- Closes and rounds off the end of a sailplane's tailplane; the same piece must serve left and right.
- Datum: x outboard from the aircraft's centre, y forward from the elevator's hinge line, z from the section's mid-plane.
- The two skins end at x 318. Section there is symmetric: nose y 72, half thickness 4.5 mm at y 54, 2.8 mm at the rear face, y 0.4.
- Skins are 0.8 mm thick with 0.18 mm of glue.
- A 6 mm spar tube at y 49 runs out to x 317. A rear web inside ends at x 312.5.
- The elevator behind ends at x 328 and must move freely.
- Loads: air, handling, an occasional knock on the ground.
- Outdoors, in sun. Ten a year.

Ten small rounded ends a year don't pay for a tool, so they are printed in PA12 powder, which is tough enough for knocks. The piece is solid: it is only 10 mm long outside the skins.

Outside, it continues the skins' section and ends level with the elevator. The leading edge curves back by up to 12 mm and the thickness falls to 40%, while the rear edge stays straight along the hinge gap.

Inside, a spigot reaches 5 mm between the skins and stops just short of the rear web. It is 0.12 mm smaller than the glue line allows, so it slides in. The spar tube runs 4 mm into the spigot's length, so a 6.2 mm slot divides the spigot into a front and a rear key. Top and bottom are mirror images, so turning the piece over makes it the other hand.

The model, in build123d:

```python
"""Tailplane tip. Here y counts forward from the wing root's leading edge, so the elevator's hinge line lies at y = -1285."""

import math
from bisect import bisect
from build123d import *

BUTT = 0.18  # bond line where two formed pieces meet edge to edge
SPIGOT_PLAY = 0.12  # of the tips' spigots, beyond the bond line
HINGE_GAP = 0.4
TAIL_HALF = 328
TAIL_TIP = 10
TAILPLANE = [(0, -1194, -1219, 5.3), (170, -1200, -1223, 5), (328, -1214, -1232, 4.5)]  # x, leading edge, thickest point, half thickness
TAIL_REAR, TAIL_SKIN, TAIL_BOND = 2.8, 0.8, 0.18
ELEVATOR_Y = -1285
TAIL_SPAR = (6, 4, 634)
TAIL_SPAR_Y = -1236
TAIL_SPIGOT = 5
TAIL_ROOM = TAIL_SKIN + TAIL_BOND


def smooth(rows, at):
    """The other columns of rows where the first is at, on curves that never overshoot."""
    k = min(max(bisect([r[0] for r in rows], at) - 1, 0), len(rows) - 2)
    rates = [[(v - u) / (b[0] - a[0]) for u, v in zip(a[1:], b[1:])] for a, b in zip(rows, rows[1:])]
    slopes = [rates[0], *([2 * p * q / (p + q) if p * q > 0 else 0 for p, q in zip(a, b)] for a, b in zip(rates, rates[1:])), rates[-1]]
    h = rows[k + 1][0] - rows[k][0]
    t = (at - rows[k][0]) / h
    return [(1 + 2 * t) * (1 - t) ** 2 * a + t * (1 - t) ** 2 * h * p + t * t * (3 - 2 * t) * b + t * t * (t - 1) * h * q
            for a, b, p, q in zip(rows[k][1:], rows[k + 1][1:], slopes[k], slopes[k + 1])]


def steps(a, b, count):
    return [a + (b - a) * k / count for k in range(count + 1)]


def curve(points):
    return Edge.make_spline([Vector(p) for p in points], parameters=list(range(len(points))))


def loop(*runs):
    """A closed wire: a spline through each run of points (a single point is a corner), and straight lines between the runs."""
    edges = []
    for run, following in zip(runs, runs[1:] + runs[:1]):
        if len(run) > 1:
            edges.append(curve(run))
        if (Vector(run[-1]) - Vector(following[0])).length > 1e-6:
            edges.append(Edge.make_line(run[-1], following[0]))
    return Wire(edges)


def brick(xs, ys, zs):
    """A block between three pairs of coordinates."""
    spans = [sorted(pair) for pair in (xs, ys, zs)]
    return Solid.make_box(*(b - a for a, b in spans), Plane(tuple(a for a, _ in spans)))


def flank(lead, crest, rear, height, rear_height, inset=0.0, cusp=False, floor=0.0):
    """(y, height) along one side of an aerofoil from its nose to rear, inset from the surface: an elliptic nose, then a convex or cusped run."""
    def point(t):
        if t <= 1:
            a = t * math.pi / 2
            y, h = crest + (lead - crest) * math.cos(a), height * math.sin(a)
            normal = (height * math.cos(a), (lead - crest) * math.sin(a))
        else:
            v, drop = t - 1, height - rear_height
            fall, rate = ((1 - math.cos(math.pi * v)) / 2, math.pi * math.sin(math.pi * v) / 2) if cusp else (v ** 1.8, 1.8 * v ** 0.8)
            return crest + (rear - crest) * v, height - drop * fall - inset * math.hypot(1, drop * rate / (crest - rear))
        return y - inset * normal[0] / math.hypot(*normal), h - inset * normal[1] / math.hypot(*normal)

    first = next(t for t in steps(0, 1, 400) if point(t + 1e-4)[1] > floor)
    points = [point(t) for t in steps(first, 1, 9) + steps(1, 2, 6)[1:]]
    return [(points[0][0], floor), *points[1:]]


def tail_flank(x, inset=0.0, floor=0.0):
    lead, crest, height = smooth([(-r[0], *r[1:]) for r in TAILPLANE[:0:-1]] + TAILPLANE, x)
    return [(x, y, h) for y, h in flank(lead, crest, ELEVATOR_Y + HINGE_GAP, height, TAIL_REAR, inset, floor=floor)]


def tail_section(x, inset):
    upper = tail_flank(x, inset, floor=0.4)
    return loop(upper[::-1], [(px, y, -z) for px, y, z in upper])


def tail_room(inner, outer, inset=TAIL_ROOM):
    return Solid.make_loft([tail_section(x, inset) for x in (inner, outer)], True)


TAIL_END = TAIL_HALF - TAIL_TIP

def section(x, setback, thinning):
    run = [(x, y - setback * (y - ELEVATOR_Y - HINGE_GAP) / 70, z * thinning) for _, y, z in tail_flank(TAIL_END)]
    return loop(run[::-1], [(px, y, -z) for px, y, z in run])

with BuildPart() as tip:
    add(Solid.make_loft([section(TAIL_END + BUTT, 0, 1), section(TAIL_HALF - 5, 2, 0.95), section(TAIL_HALF - 1.5, 6, 0.75), section(TAIL_HALF, 12, 0.4)], True))
    add(tail_room(TAIL_END - TAIL_SPIGOT, TAIL_END + 1, TAIL_ROOM + SPIGOT_PLAY) & brick((0, TAIL_HALF), (ELEVATOR_Y + 2, TAILPLANE[-1][1] - 2), (-10, 10)))  # spigot
    add(brick((0, TAIL_SPAR[2] / 2 + 0.2), (TAIL_SPAR_Y - TAIL_SPAR[0] / 2 - 0.1, TAIL_SPAR_Y + TAIL_SPAR[0] / 2 + 0.1), (-5, 5)), mode=Mode.SUBTRACT)

result = tip.part
```
